- This shell closes a robot's wrist on the side where its lead enters, and carries that side of the pitch joint.
- Datum: pitch axis x = y = 0, tool toward +x, seam z = 0; the shell lies at -z.
- Pitch bearing: 17 x 26 x 5, outer face at z -20, round a hollow pivot with the lead in it. Fork cheek at z -21.
- Pitch servo, screwed to the opposite shell: back at z -6, tail end at x -24.5. Plugs go into its back.
- Tool servo: x 12.7 to 37.2, y -8.5 to 14.5, z ±6; both shells must clamp it against 0.44 N m.
- Tool bearing: 26 across, x 44 to 51, on the x axis.
- Tool flange, turning on the x axis: its skirt starts at x 47.7 and is 34 mm wide inside.
- Opposite shell: 4.4 mm screw bosses reach z -1 at (-18, ±13.6), (40.7, ±13.5), for 2 mm screws.
- Behind the axis, stay within a 33 mm swing.
- Payload moment 0.28 N m, peak 0.66. Yearly need: 3,000.

The lead has to come in on the pitch axis, so the middle of this shell stays open: the bearing's shoulder is a ring with a 23.4 mm hole, and between it and the servo's back there are 7.5 mm for wires and plugs.

I mould it in PC-ABS with 2 mm walls, parted at the seam. Left solid, the nose's end wall round the tool bearing would be 4.25 mm thick, so it would sink and pull the bearing's seat out of round. A groove therefore goes round its outside at x 44.9, down to the 30 mm diameter of the bearing's collar; that leaves about 1.5 mm on either side. It widens from 1.1 mm at its round floor to 1.5 mm at its mouth, so that it leaves the mould. Only the wall behind it now ties the collar to the nose: the peak of 0.66 N m puts 660 / (π x 15²) = 0.93 N on each millimetre of the collar's rim, 2 mm from the nose's side wall, and bends 1.4 mm of plastic with 6 x 0.93 x 2 / 1.4² = 6 MPa, where PC-ABS yields near 50. The opposite shell has the same thick wall and the other half of the seat, so I ask its designer for the same groove. The pitch bearing sits in a drafted pocket with crush ribs that grip it by 0.09 mm. A single rib at x -22 stands under the servo's tail, which the other half holds only sideways.

Two notched ribs press on the tool servo near its ends, and half a seat with two shoulders holds the tool bearing. The shell's screws therefore also do the clamping. They sit in four hollow posts, with their heads 2.6 mm from the seam, so 8 mm screws reach 6.4 mm into the bosses. Sockets in the posts' ends fit over the opposite bosses and line the two shells up.

The part in build123d (millimetres):

```python
"""Wrist pivot half."""

import functools
import itertools
import math
from build123d import *

TOOL = 64
WALL, RIB = 2, 1.3
CORNER, ROOT = WALL / 2, WALL / 4  # radii in the corners between walls, and at the roots of ribs and posts
SLOPE, PIN_SLOPE = 0.012, 0.01  # draft of walls (0.7 degrees) and of holes
PLAY = 0.1
CLEAR = 2.3
HEAD_ROOM = 4.2
BOSS = 4.4
POST = 6.6
POST_FLOOR, SPIGOT = 1.6, 1  # a boss of one half enters the post of the other
LEAD_IN = 0.4
MEDIUM_LONG, MEDIUM_WIDE, MEDIUM_HIGH, MEDIUM_NOSE = 34, 20, 23, 9.5  # the pitch servo; screwed on by its face
SMALL_LONG = 23
SMALL_WIDE = 12
SMALL_HIGH = 24.5
SMALL_NOSE = 8.5
SMALL_HORN_TOP = 4.5
HORN_FLOAT = 0.3
OUTSIDE = 26
WIDTH = 5
ROLL_WIDTH = 7
GRIP = 0.09
CRUSH_RIB = 1.5
RING_SHOULDER = 1.3
SWING_GAP, CRADLE = 1, 0.5  # the wrist to the fork's cheek; depth of the seat that pilots the pitch servo's horn
HUB_COLLAR = 2
HUB_RISE = HORN_FLOAT + SMALL_HORN_TOP
ROLL_SEAT = OUTSIDE - GRIP
FORK_IN = 21
WRIST_HALF, NOSE_R, NOSE_END = FORK_IN - SWING_GAP, 19, 47
WRIST_R = 23
WRIST = [(0, 0, WRIST_R), (-16, 11, 11.5), (-16, -11, 11.5)]
TAIL_SCREWS, NOSE_SCREWS = [(-18, 13.6), (-18, -13.6)], [(40.7, 13.5), (40.7, -13.5)]
WRIST_SCREWS = TAIL_SCREWS + NOSE_SCREWS
TOOL_BEARING_X, NOSE_COLLAR = 44, OUTSIDE + 2 * WALL
NOSE_GROOVE = [(44.9, NOSE_COLLAR / 2 + 0.55, 0.55), (44.9, NOSE_R + 2, 0.85)]  # its section, as circles (x, distance from the tool's axis, r)
TOOL_SERVO_X, NOSE_COLLAR_END = TOOL_BEARING_X - HUB_COLLAR - HUB_RISE, TOOL_BEARING_X + ROLL_WIDTH + 1.4
NOSE_RIBS_X, NOSE_RIB_Y = (TOOL_SERVO_X - 19.5, TOOL_SERVO_X - 4), 6
WRIST_FACE = FORK_IN + CRADLE - SMALL_HORN_TOP
CENTRE = [(0, 0)]
UP = Vector(0, 0, 1)
CUT, ASIDE = Mode.SUBTRACT, Mode.PRIVATE


def belt(circles):
    """The outline that a belt takes round circles (x, y, r), listed anticlockwise."""
    pairs = list(zip(circles, circles[1:] + circles[:1]))
    with BuildSketch() as sketch:
        if len(circles) == 1:
            with Locations(circles[0][:2]):
                Circle(circles[0][2])
        else:
            turns = [math.atan2(b[1] - a[1], b[0] - a[0]) - math.acos((a[2] - b[2]) / math.dist(a[:2], b[:2])) for a, b in pairs]
            rim = lambda c, t: (c[0] + c[2] * math.cos(t), c[1] + c[2] * math.sin(t))
            with BuildLine():
                for (a, b), t0, t1 in zip(pairs, turns[-1:] + turns, turns):
                    ThreePointArc(rim(a, t0), rim(a, t0 + (t1 - t0) % math.tau / 2), rim(a, t1))
                    Line(rim(a, t1), rim(b, t1))
            make_face()
    return sketch.sketch


def inset(circles, by):
    return [(x, y, r - by) for x, y, r in circles]


def oblong(x0, x1, y0, y1, r=0.5):
    return [(x0 + r, y0 + r, r), (x1 - r, y0 + r, r), (x1 - r, y1 - r, r), (x0 + r, y1 - r, r)]


def slot(x, y, long, wide, r=0.5):
    return oblong(x - long / 2, x + long / 2, y - wide / 2, y + wide / 2, r)


def moved(place, points):
    return [tuple((place * Pos(p[0], p[1])).position)[:2] + tuple(p[2:]) for p in points]


def stack(*levels, on=Plane.XY, mode=Mode.ADD):
    """Straight flanks from outline to outline; a level is (height, circles)."""
    return loft([on.offset(z) * belt(circles) for z, circles in levels], ruled=True, mode=mode)


def prism(circles, tip, root, on=Plane.XY, mode=Mode.ADD, slope=SLOPE):
    """A drafted rib, boss or pocket that has this outline at its tip (a pocket's floor) and widens toward its root."""
    return stack((tip, circles), (root, inset(circles, -slope * abs(root - tip))), on=on, mode=mode)


def cones(points, z0, d0, z1, d1, on=Plane.XY, mode=Mode.ADD):
    (z0, d0), (z1, d1) = sorted([(z0, d0), (z1, d1)])
    with BuildPart() as feature:
        with Locations(on.offset((z0 + z1) / 2)), Locations(*points):
            Cylinder(d0 / 2, z1 - z0) if d0 == d1 else Cone(d0 / 2, d1 / 2, z1 - z0)
    return feature.part if mode == ASIDE else add(feature.part, mode=mode)


def bosses(points, d, tip, root, on=Plane.XY, mode=Mode.ADD):
    return cones(points, tip, d, root, d + 2 * SLOPE * abs(root - tip), on, mode)


def holes(points, d, mouth, end, on=Plane.XY, lead_in=0, slope=0):
    """Holes of this size at their mouth."""
    cones(points, mouth, d, end, d - 2 * slope * abs(end - mouth), on, CUT)
    if lead_in:
        cones(points, mouth, d + 2 * lead_in, mouth + math.copysign(1.2 * lead_in, end - mouth), d - 0.4 * lead_in, on, CUT)


def bearing_seat(d, mouth, floor, on=Plane.XY):
    """A drafted bore, in which straight crush ribs grip the bearing."""
    with BuildPart() as ribs:
        with Locations(on.offset((mouth + floor) / 2)), PolarLocations(d / 2, round(d / 3), 10):
            Box(2, CRUSH_RIB, abs(floor - mouth) + 1)
    add(bosses(CENTRE, d + 0.15, floor, mouth, on, ASIDE) - ribs.part, mode=CUT)
    holes(CENTRE, d - GRIP, mouth, floor, on, LEAD_IN)


def block(x0, x1, y0, y1, z0, z1, mode=Mode.ADD):
    with BuildPart() as feature:
        with Locations(((x0 + x1) / 2, (y0 + y1) / 2, (z0 + z1) / 2)):
            Box(abs(x1 - x0), abs(y1 - y0), abs(z1 - z0))
    return feature.part if mode == ASIDE else add(feature.part, mode=mode)


def coved(room, way, r=CORNER):
    """A room with a radius round its floor, which is the face that lies furthest this way."""
    return room.fillet(r, room.faces().sort_by(Axis((0, 0, 0), way))[-1].edges())


def edges_at(shape, *heights):
    """Its level edges at these heights."""
    return shape.edges().filter_by(Plane.XY).filter_by(lambda edge: any(abs(edge.center().Z - z) < 0.01 for z in heights))


def blend(r=CORNER):
    """Rounds the corners in which the last feature meets the piece."""
    fillet(edges(Select.NEW), r)


def bearing_collar(skin, within):
    """The boss round a 6803 in the -z wall."""
    add(bosses(CENTRE, OUTSIDE + 2 * WALL, skin + WIDTH + 1.5, skin, mode=ASIDE) & within)
    blend()


def bearing_pocket(skin):
    """Its seat, with a shoulder for the outer ring."""
    bearing_seat(OUTSIDE, skin, skin + WIDTH)
    holes(CENTRE, OUTSIDE - 2 * RING_SHOULDER, skin, skin + WIDTH + 2)


def screw_posts(points, meet, skin, within, spigot=SPIGOT):
    """Hollow posts in the -z wall, in which the screws of a shell sit deep."""
    for point in points:
        add(bosses([point], POST, meet + spigot, skin, mode=ASIDE) & within)
    bosses(points, HEAD_ROOM, meet - POST_FLOOR, skin - 1, mode=CUT)
    holes(points, CLEAR, meet + spigot, meet - POST_FLOOR)
    if spigot:
        cones(points, meet, BOSS + 2 * PLAY, meet + spigot, BOSS + 3 * PLAY, mode=CUT)


def tie(point, centre, tip, root, within):
    """A web from a post to the round wall beside it."""
    outward = Pos(*point) * Rot(0, 0, math.degrees(math.atan2(point[1] - centre[1], point[0] - centre[0])))
    add(prism(moved(outward, oblong(0, 7, -2, 2)), tip, root, mode=ASIDE) & within)


def wrist_form(side, by):
    """Half of the wrist's barrel and nose, or of what lies a distance inside them."""
    levels = [(-by / 2, inset(WRIST, by)), (WRIST_HALF - 2.2 - by / 2, inset(WRIST, by + 0.25)), (WRIST_HALF - by, inset(WRIST, 3 + by / 2))]
    barrel = stack(*[(side * z, c) for z, c in levels], mode=ASIDE)
    nose = cones(CENTRE, 0, 2 * (NOSE_R - by), NOSE_END + 1, 2 * (NOSE_R - by), Plane.YZ, ASIDE)
    end = prism(oblong(-9, NOSE_END - by - 0.15, -30, 30), side * WRIST_HALF, -side * by / 2, mode=ASIDE)
    return barrel + (nose & end)


def nose_cells(side):
    """The nine hollows between the nose's ribs, rounded in every corner. The rear three end on the barrel's floor, the others on the nose's bore."""
    floor = WRIST_HALF - WALL
    half = RIB / 2 + SLOPE * floor
    bore = cones(CENTRE, 0, 2 * (NOSE_R - WALL), TOOL, 2 * (NOSE_R - WALL), Plane.YZ, ASIDE)
    for x0, x1 in itertools.pairwise((0, *NOSE_RIBS_X, NOSE_END)):
        for y0, y1 in itertools.pairwise((-WRIST_R, -NOSE_RIB_Y, NOSE_RIB_Y, WRIST_R)):
            cell = prism(oblong(x0 + half, x1 - half, y0 + half, y1 - half, 0.8), side * floor, -side, mode=ASIDE)
            if x0:
                cell &= bore
                yield cell.fillet(ROOT, cell.faces().filter_by(GeomType.CYLINDER).edges() - edges_at(cell, -side))
            else:
                yield coved(cell, side * UP, ROOT)


def wrist_half(side):
    add(wrist_form(side, 0))
    # the nose ends in a collar for the tool bearing, which the flange's skirt hides
    collar = cones(CENTRE, NOSE_END - 1, NOSE_COLLAR, TOOL, NOSE_COLLAR, Plane.YZ, ASIDE)
    add(collar & prism(oblong(0, NOSE_COLLAR_END, -30, 30), side * NOSE_COLLAR / 2, 0, mode=ASIDE))
    fillet(edges(Select.NEW).filter_by(lambda edge: edge.length > NOSE_COLLAR), CORNER)
    room = wrist_form(side, WALL) & prism(oblong(-40, TOOL_BEARING_X - RIB - 0.1, -30, 30), side * WRIST_HALF, -side * WALL, mode=ASIDE)
    add(room.fillet(CORNER, [room.faces().sort_by(Axis.X)[-1].edges().sort_by(SortBy.LENGTH)[-1], *edges_at(room, side * (WRIST_HALF - 2.2 - WALL / 2))]), mode=CUT)


def nose_ribs(side):
    # notched ribs clamp the tool servo near both ends, and stop it both ways
    back = TOOL_SERVO_X - SMALL_HIGH
    ribs = prism(oblong(back - 1.8, TOOL_SERVO_X + 1.5, -30, 30), 0, side * WRIST_HALF, mode=ASIDE) & wrist_form(side, 1)
    case = prism(oblong(back, TOOL_SERVO_X, GRIP / 2 - SMALL_NOSE, SMALL_LONG - SMALL_NOSE - GRIP / 2, 0.2), side * (SMALL_WIDE - GRIP) / 2, -side, mode=ASIDE, slope=PIN_SLOPE)
    add(ribs - list(nose_cells(side)) - case - block(0, TOOL, -NOSE_RIB_Y - 2, NOSE_RIB_Y + 2, -side, side * 2.5, ASIDE))


def nose_seat(side):
    """Half of the seat in which the wrist's screws clamp the tool bearing, between two shoulders."""
    holes(CENTRE, OUTSIDE - 2 * RING_SHOULDER, TOOL, TOOL_BEARING_X - RIB - 0.2, Plane.YZ)
    seat = cones(CENTRE, 0, ROLL_SEAT, TOOL, ROLL_SEAT, Plane.YZ, ASIDE)
    add(seat & prism(oblong(TOOL_BEARING_X, TOOL_BEARING_X + ROLL_WIDTH, -30, 30), side * OUTSIDE / 2, -side, mode=ASIDE, slope=PIN_SLOPE), mode=CUT)


@functools.cache
def make_wrist_pivot_half():
    within = wrist_form(-1, 1)
    with BuildPart() as part:
        wrist_half(-1)
        bearing_collar(-WRIST_HALF, within)
        nose_ribs(-1)
        # a rib stands under the pitch servo's tail
        add(prism(slot(MEDIUM_NOSE - MEDIUM_LONG + 2.5, 0, RIB, MEDIUM_WIDE - 4, 0.3), WRIST_FACE - MEDIUM_HIGH, -WRIST_HALF, mode=ASIDE) & within)
        bearing_pocket(-WRIST_HALF)
        for x, y in NOSE_SCREWS:
            tie((x + 0.5, y), (x + 0.5, 0), 0, -WRIST_HALF, within)
        screw_posts(WRIST_SCREWS, -SPIGOT, -WRIST_HALF, within)
        nose_seat(-1)
        # a groove down to the collar parts the nose's end wall in two, which would sink if it were solid
        revolve(Plane.XZ * belt(NOSE_GROOVE), Axis.X, mode=CUT)
    return part.part


result = make_wrist_pivot_half()
```
